This is the frame and cylinder of a two-finger air gripper, proof-tested at 1.05 MPa; 2,000 a year. From the rear face's centre (x width, y thickness, z forward), a 20 mm piston, its seal sweeping z 11 to 19.5, runs between a cone-shouldered cover, held by a 21 × 1 circlip at z 1.5, and an end wall at z 27, where its 9.95 mm rod passes a 10 × 14 × 2.8 seal; two 11.9 mm wide fingers swing on 4 × 25 pins along y at x ±15.5, z 42.5, reaching 5.5 mm behind them. The host's M5 screws enter at x ±15.5, z 28 (front), y ±8, z 22 (right) and x ±17.5, y ∓8.5 (rear, round a 21 H9 recess for the host's spigot), M5 air fittings go on the left, and both narrow sides take switches in T-grooves, 4 and 6 mm wide, 8.5 deep.

Both T-grooves run straight along the piece, so I extrude the section in 6063-T6; 2,000 a year pays for the die. The rest is sawn, bored, milled and hard anodised. At 26 mm thick, 2.2 mm is left beside the bore's undercut, where proof pressure gives 1.05 × 10.8 / 2.2 = 5 MPa.

The slot is 12 mm wide with its floor at z 35.5, 1.5 mm below the fingers' lowest point. That leaves 7 mm cheeks, each with an M3 hole to every pivot pin for a set screw. The pivot holes are reamed to 4.05 mm before coating: the hard coat takes about 0.024 mm, and the 4.026 mm left is a slip fit, 0.014 to 0.022 mm over a 4 m6 pin, which measures 4.004 to 4.012 mm. Holes of 4.03 mm would end at 4.006 mm, up to 0.006 mm too small. The 8.5 mm wall behind the slot guides the rod on a land each side of its seal.

The ports sit 7.5 mm either side of the middle to miss the groove. Their 2 mm drillings enter the bore at z 9 and 26.5, outside the seal's sweep. The rear one ends in a ramped undercut, so the seal goes in clear of its edge. A 30° cone at z 3.6 stops the cover and leads the seals in.

The part in CadQuery (millimetres):

```python
"""Body."""

from math import radians, tan
import cadquery as cq

M3 = (3, 0.5)
M5 = (5, 0.8)
TAP_ROOM = 1.5  # pitches of drilled hole under a blind thread
MOUTH = 0.2  # a countersink's rim stands this far outside its hole
EDGE = 0.3  # chamfer on turned edges
WIDTH, THICK, LENGTH = 45, 26, 53
CORNER_R = 0.5
END_CHAMFER = 0.4
SLOT_W, SLOT_DEPTH, SLOT_CHAMFER = 12, 17.5, 0.6
SLOT_FLOOR = LENGTH - SLOT_DEPTH
SENSOR_MOUTH, SENSOR_LIP, SENSOR_W, SENSOR_DEPTH, SENSOR_R = 4, 3, 6, 8.5, 0.4  # T-groove for the series' optional switches
PIVOT_X, PIVOT_Z = 15.5, 42.5
PIN_D = 4  # hardened dowels, ground to m6
PIN_HOLE = PIN_D + 0.05  # reamed over, so that the hard coat leaves a slip fit in the cheeks
SET_SCREW_Y = (SLOT_W + THICK) / 4
SET_SCREW_SINK = 3.6
SET_SCREW_DEPTH = WIDTH / 2 - PIVOT_X
FACE_HOLE_X, FACE_HOLE_Z = PIVOT_X, 28
SIDE_HOLE_Y, SIDE_HOLE_Z = 8, 22
MOUNT_DEPTH = 8
REAR_HOLE_X, REAR_HOLE_Y = 17.5, 8.5  # on a diagonal
REAR_SINK = 7
REAR_DEPTH = 10
OPEN_PORT, CLOSE_PORT = (-7.5, 10), (7.5, 27.5)
PORT_DEPTH = 5.5
PASSAGE_D, PASSAGE_DEPTH = 2, 17.5
PASSAGE_SHIFT = 1  # each passage leaves its port's floor this far toward the rear
BORE, BORE_END = 20, 27
RECESS_D, RECESS_DEPTH = 21, 1.5  # 21 H9 locating recess for the host's spigot
RECESS_CUT_D = RECESS_D + 0.05  # bored over as far as the circlip, so that the hard coat brings it to the middle of H9
CLIP_GROOVE_D, CLIP_GROOVE_W = 22, 1.1  # groove for a DIN 472 circlip, 21 x 1
SEAT_Z, SEAT_ANGLE = 3.6, 30  # the cone that stops the cover and leads the seals in
SEAT_L = (RECESS_D - BORE) / 2 / tan(radians(SEAT_ANGLE))
RELIEF_D, RELIEF_L = 21.6, 4  # the opening passage ends in this undercut, so that the piston seal goes in clear of its edge
RELIEF_Z = OPEN_PORT[1] - PASSAGE_SHIFT - RELIEF_L / 2
RELIEF_RAMP = (RELIEF_D - BORE) / 2 / tan(radians(SEAT_ANGLE))
ROD_HOLE = 10  # hard anodised and greased, it guides the rod on a land each side of the seal
ROD_GROOVE_D, ROD_GROOVE_W, ROD_GROOVE_Z = 14, 3.2, BORE_END + 2  # for a 10 x 14 U-cup

# Workplanes on the faces; on the four sides, local y runs along the body's z
FRONT = cq.Workplane("XZ", origin=(0, -THICK / 2, 0))
BACK = cq.Workplane(cq.Plane((0, THICK / 2, 0), (-1, 0, 0), (0, 1, 0)))
RIGHT = cq.Workplane("YZ", origin=(WIDTH / 2, 0, 0))
LEFT = cq.Workplane(cq.Plane((-WIDTH / 2, 0, 0), (0, -1, 0), (-1, 0, 0)))
REAR = cq.Workplane(cq.Plane((0, 0, 0), (1, 0, 0), (0, 0, -1)))

# Hole places, in the coordinates of their faces
PIVOTS = [(x, PIVOT_Z) for x in (PIVOT_X, -PIVOT_X)]
SET_SCREWS = [(y, PIVOT_Z) for y in (-SET_SCREW_Y, SET_SCREW_Y)]
FACE_HOLES = [(x, FACE_HOLE_Z) for x in (FACE_HOLE_X, -FACE_HOLE_X)]
SIDE_HOLES = [(y, SIDE_HOLE_Z) for y in (-SIDE_HOLE_Y, SIDE_HOLE_Y)]
REAR_HOLES = [(side * REAR_HOLE_X, side * REAR_HOLE_Y) for side in (1, -1)]
PORTS = [(-y, z) for y, z in (OPEN_PORT, CLOSE_PORT)]
PASSAGES = [(y, z - PASSAGE_SHIFT) for y, z in PORTS]


def tap_drill(thread):
    return thread[0] - thread[1]


def drilled_depth(thread, depth):
    return depth + TAP_ROOM * thread[1]


def turned(points):
    """A closed outline of (radius, z) points, revolved about z."""
    return cq.Workplane("XZ").polyline(points).close().revolve(360, (0, 0, 0), (0, 1, 0))


def tapped_hole(thread, depth, sink=None):
    """The room of a blind, flat-bottomed tapped hole under z = 0, with its countersink."""
    r, core, floor = thread[0] / 2, tap_drill(thread) / 2, drilled_depth(thread, depth)
    rim = sink / 2 if sink else r + MOUTH
    return turned([(0, 0), (rim, 0), (r, r - rim), (r, -depth), (core, -depth), (core, -floor), (0, -floor)]).val()


def body_profile():
    """The extruded section, with a sensor groove in each narrow side."""
    face, lip, floor = WIDTH / 2, WIDTH / 2 - SENSOR_LIP, WIDTH / 2 - SENSOR_DEPTH
    mouth, wide = SENSOR_MOUTH / 2, SENSOR_W / 2
    groove = (
        cq.Workplane("XY")
        .polyline([
            (face, -mouth), (lip, -mouth), (lip, -wide), (floor, -wide),
            (floor, wide), (lip, wide), (lip, mouth), (face, mouth)])
        .close()
        .extrude(LENGTH)
    )
    return (
        cq.Workplane("XY")
        .rect(WIDTH, THICK)
        .extrude(LENGTH)
        .cut(groove)
        .cut(groove.rotate((0, 0, 0), (0, 0, 1), 180))
        .edges("|Z")
        .filter(lambda e: abs(e.Center().y) <= SENSOR_W)
        .fillet(SENSOR_R)
    )


# Extruded block, the rims of both ends chamfered
body = (
    cq.Workplane("XY")
    .rect(WIDTH, THICK)
    .extrude(LENGTH)
    .edges("|Z")
    .fillet(CORNER_R)
    .faces("|Z")
    .edges()
    .chamfer(END_CHAMFER)
    .intersect(body_profile())
)

# Finger slot
half = SLOT_W / 2
slot = (
    cq.Workplane("YZ")
    .polyline([
        (-half, SLOT_FLOOR), (half, SLOT_FLOOR), (half, LENGTH - SLOT_CHAMFER), (half + SLOT_CHAMFER, LENGTH),
        (-half - SLOT_CHAMFER, LENGTH), (-half, LENGTH - SLOT_CHAMFER)])
    .close()
    .extrude(WIDTH, both=True)
)
body = body.cut(slot)

# Recess, circlip groove, cover seat, port relief, bore, rod hole and rod seal groove
recess, clip, relief, rod, cup = RECESS_D / 2, CLIP_GROOVE_D / 2, RELIEF_D / 2, ROD_HOLE / 2, ROD_GROOVE_D / 2
clip_top, relief_top, cup_top = RECESS_DEPTH + CLIP_GROOVE_W, RELIEF_Z + RELIEF_L, ROD_GROOVE_Z + ROD_GROOVE_W
body = body.cut(turned([
    (0, 0), (RECESS_CUT_D / 2 + EDGE, 0), (RECESS_CUT_D / 2, EDGE),
    (RECESS_CUT_D / 2, RECESS_DEPTH), (clip, RECESS_DEPTH), (clip, clip_top), (recess, clip_top),
    (recess, SEAT_Z), (BORE / 2, SEAT_Z + SEAT_L),
    (BORE / 2, RELIEF_Z), (relief, RELIEF_Z + RELIEF_RAMP), (relief, relief_top - RELIEF_RAMP), (BORE / 2, relief_top),
    (BORE / 2, BORE_END), (rod + EDGE, BORE_END), (rod, BORE_END + EDGE),
    (rod, ROD_GROOVE_Z), (cup, ROD_GROOVE_Z), (cup, cup_top), (rod, cup_top),
    (rod, SLOT_FLOOR - EDGE), (rod + EDGE, SLOT_FLOOR), (0, SLOT_FLOOR)]))

# Pivot holes through both cheeks, and two set screw holes into each cheek
for face in (FRONT, BACK):
    body = body.copyWorkplane(face).pushPoints(PIVOTS).cskHole(PIN_HOLE, PIN_HOLE + 2 * EDGE, 90, THICK / 2)
for face in (RIGHT, LEFT):
    body = body.copyWorkplane(face).pushPoints(SET_SCREWS).cskHole(M3[0], SET_SCREW_SINK, 90, SET_SCREW_DEPTH)

# Mounting threads in the front, the right side and the rear
mount_hole = tapped_hole(M5, MOUNT_DEPTH)
rear_hole = tapped_hole(M5, REAR_DEPTH, REAR_SINK)
body = body.copyWorkplane(FRONT).pushPoints(FACE_HOLES).cutEach(lambda loc: mount_hole.moved(loc), True)
body = body.copyWorkplane(RIGHT).pushPoints(SIDE_HOLES).cutEach(lambda loc: mount_hole.moved(loc), True)
body = body.copyWorkplane(REAR).pushPoints(REAR_HOLES).cutEach(lambda loc: rear_hole.moved(loc), True)

# Ports, each drilled on into its end of the bore
port = tapped_hole(M5, PORT_DEPTH)
body = body.copyWorkplane(LEFT).pushPoints(PORTS).cutEach(lambda loc: port.moved(loc), True)
body = body.copyWorkplane(LEFT).pushPoints(PASSAGES).hole(PASSAGE_D, PASSAGE_DEPTH)

result = body
```
